The floor of a play kitchen ties its uprights together and carries three doors. Measure from the floor's upper left front corner.
- It fits between two 9 mm side boards, 423 mm apart and 150 mm deep.
- A full-depth wall, 9 mm thick, stands on it with its left face at 143 mm. A 9 mm divider, 136.5 mm deep, has its left face at 283 mm.
- Two 3 mm back panels stand in one line, centred 139 mm behind the front, and must be held at the foot. One slides in from the right.
- Door pins, 5 mm thick with a 0.3 mm chamfer, stand 5.9 to 6.5 mm deep in it at 7.5, 159.5 and 415.5 mm, all 7 mm behind the front. Each can push sideways with up to 364 N.
- Toys weigh 20 N per compartment.
- Parents assemble it with a screwdriver. Indoor use, 20,000 a year.

The pins set the thickness. A 6.5 mm pin needs a hole 7 mm deep, and 9 mm board leaves 2 mm below it. At its shallowest the pin bears at 364 / (5 x 5.6) = 13 MPa, where MDF takes about 30. The holes are 5.4 mm wide, so the pins turn freely after painting.

The piece is a 423 x 150 mm rectangle routed from MDF, with edges rounded to 1 mm, and painted. One groove, 3.4 mm wide and 2.5 mm deep, runs the whole length and out at both ends. It serves both backs and lets the one on the right slide in.

The wall and the divider are each held by two countersunk screws from below, where no head shows. Each end has two pilots for screws through the sides. They reach 16.6 mm in, for 25 mm screws that pass through 9 mm of side board.

The part in OpenSCAD (millimetres):

```openscad
// Base. The origin is its lower left front corner, 9 mm below the brief's; z points up.

$fn = 96;

T = 9; // board thickness
EDGE_R = 1; // eased edges
CORNER_R = 1.5; // outer corners of an outline
DEPTH = 150;
FRIDGE_W = 143; // clear openings
CUPBOARD_W = 131;
WALL_X = T + FRIDGE_W; // left faces, from the outside of the left side board, T left of the origin
DIVIDER_X = WALL_X + T + CUPBOARD_W;
RIGHT_X = DIVIDER_X + T + CUPBOARD_W;
MIDDLE_X = DIVIDER_X + T / 2;
BACK_T = 3; // backs stand in grooves
BACK_PLAY = 0.4;
GROOVE_Y = 139;
GROOVE_W = BACK_T + BACK_PLAY;
GROOVE_DEEP = 2.5;
SCREW_HEAD = 6;
CLEAR_D = 3.3;
PILOT_D = 2.1;
PILOT_SPARE = 0.6;
BODY_SCREW = 25;
SCREW_IN = 25; // from the front and the back
RUNNING_FIT = 0.4;
PIVOT_IN = 7.5;
PIVOT_Y = 7; // pins stand back from the boards' front edges
PIN_D = 5;
PIVOT_DEEP = 7;

BASE_L = RIGHT_X - T;
SCREW_YS = [SCREW_IN, DEPTH - SCREW_IN];

eps = 0.01;

// round post with eased rims, one corner of the board
module corner_post() {
    flat_r = CORNER_R - EDGE_R;
    rotate_extrude()
        intersection() {
            offset(r = EDGE_R)
                translate([-flat_r, EDGE_R])
                    square([2 * flat_r, T - 2 * EDGE_R]);
            square([CORNER_R + 1, T]);
        }
}

// board with eased edges
module board() {
    hull()
        for (x = [CORNER_R, BASE_L - CORNER_R], y = [CORNER_R, DEPTH - CORNER_R])
            translate([x, y, 0])
                corner_post();
}

// groove for the backs, open at both ends
module groove() {
    translate([-T, GROOVE_Y - GROOVE_W / 2, T - GROOVE_DEEP])
        cube([BASE_L + 2 * T, GROOVE_W, 2 * GROOVE_DEEP]);
}

// countersunk hole from below
module countersunk_hole() {
    translate([0, 0, -eps]) {
        cylinder(d = CLEAR_D, h = T + 2 * eps);
        cylinder(r1 = SCREW_HEAD / 2 + eps, r2 = 0, h = SCREW_HEAD / 2 + eps);
    }
}

// pilot holes in the ends, for screws through the left and right sides
module end_pilots() {
    pilot_deep = BODY_SCREW + PILOT_SPARE - T;
    for (x = [-eps, BASE_L - pilot_deep], y = SCREW_YS)
        translate([x, y, T / 2])
            rotate([0, 90, 0])
                cylinder(d = PILOT_D, h = pilot_deep + eps);
}

// door pivots: lower fridge door, left and right cupboard doors
module door_pivots() {
    pivot_xs = [PIVOT_IN, WALL_X + PIVOT_IN, BASE_L - PIVOT_IN];
    for (x = pivot_xs)
        translate([x, PIVOT_Y, T - PIVOT_DEEP])
            cylinder(d = PIN_D + RUNNING_FIT, h = PIVOT_DEEP + eps);
}

difference() {
    board();
    groove();

    // into the wall and the divider
    for (x = [WALL_X + T / 2, MIDDLE_X], y = SCREW_YS)
        translate([x - T, y, 0])
            countersunk_hole();

    end_pilots();
    door_pivots();
}
```
